The stator of a resolver sits in a bore at the back of a servo motor. It is turned by hand to set its zero, then locked. Three small clamps hold it; 9,000 are needed a year.

Heights are from the shield's face, radii from the motor's axis:
- M3 threads in the shield at radius 30.5 mm, for cap screws with 5.5 mm heads.
- The resolver's collar has a radius of 26.2 mm and its top stands 1.0 mm high, give or take 0.2 mm.
- Above the collar the resolver's body has a radius of 24 mm and must not be touched.
- With the screws loose the stator must turn freely; tight, it must not move.
- No angular alignment of the clamp itself should be needed.
- Up to 120 °C.

A round clamp works at any angle, so nobody has to align it, and it can be turned from bar and parted off in one chucking. Free-cutting steel suits that; zinc plating keeps rust off.

The rim is 12 mm across. From the screw it reaches in to radius 24.5 mm, so it laps the collar by 1.7 mm and stays 0.5 mm off the body. The foot under it is 8 mm across and clears the collar's edge by 0.3 mm.

The foot's height matters most. If it touched the shield first, the collar would be loose. It is therefore 0.6 mm high against a 1.0 mm step and stops 0.4 mm short, twice the tolerance. The screw tips the cleat on to the outer edge of its foot, and the rim always bears on the collar.

The 2 mm rim is stiff enough for an M3 screw, which passes through a 3.4 mm hole.

The part in build123d (millimetres):

```python
"""Resolver cleat: z = 0 is its foot's underside, 0.4 above the shield's face until the screw tips it; radii are from the cleat's own axis."""

from build123d import *

CLEARANCE = {3: 3.4, 4: 4.5, 5: 5.5}
COVER_PILOT_H = 2.5
RESOLVER_COLLAR = 7.5
RESOLVER_SEAT = 4
CLEAT_D = 12
CLEAT_FOOT_D = 8
CLEAT_T = 2
CLEAT_STEP, CLEAT_BITE = RESOLVER_COLLAR - RESOLVER_SEAT - COVER_PILOT_H, 0.4  # the foot stops short by twice the tolerances: the cleat tips onto its heel, and its rim always bears on the collar
CLEAT_FOOT = CLEAT_STEP - CLEAT_BITE


def outline(points, plane=Plane.XY):
    """A closed sketch through (x, y) corners; a third number rounds that corner."""
    with BuildSketch(plane) as sketch:
        Polygon(*[p[:2] for p in points], align=None)
        for p in points:
            if len(p) == 3:
                fillet(sketch.vertices().sort_by_distance((p[0], p[1], 0))[0], p[2])
    return sketch.sketch


def half_section(points):
    """The section of a round piece through (radius, z) corners."""
    return outline(points, Plane.XZ)


CLEAT_OUTSIDE = [(CLEAT_FOOT_D / 2, 0), (CLEAT_FOOT_D / 2, CLEAT_FOOT), (CLEAT_D / 2, CLEAT_FOOT), (CLEAT_D / 2, CLEAT_FOOT + CLEAT_T)]

with BuildPart() as cleat:
    revolve(half_section([(CLEARANCE[3] / 2, 0), *CLEAT_OUTSIDE, (CLEARANCE[3] / 2, CLEAT_FOOT + CLEAT_T)]), Axis.Z)

result = cleat.part
```
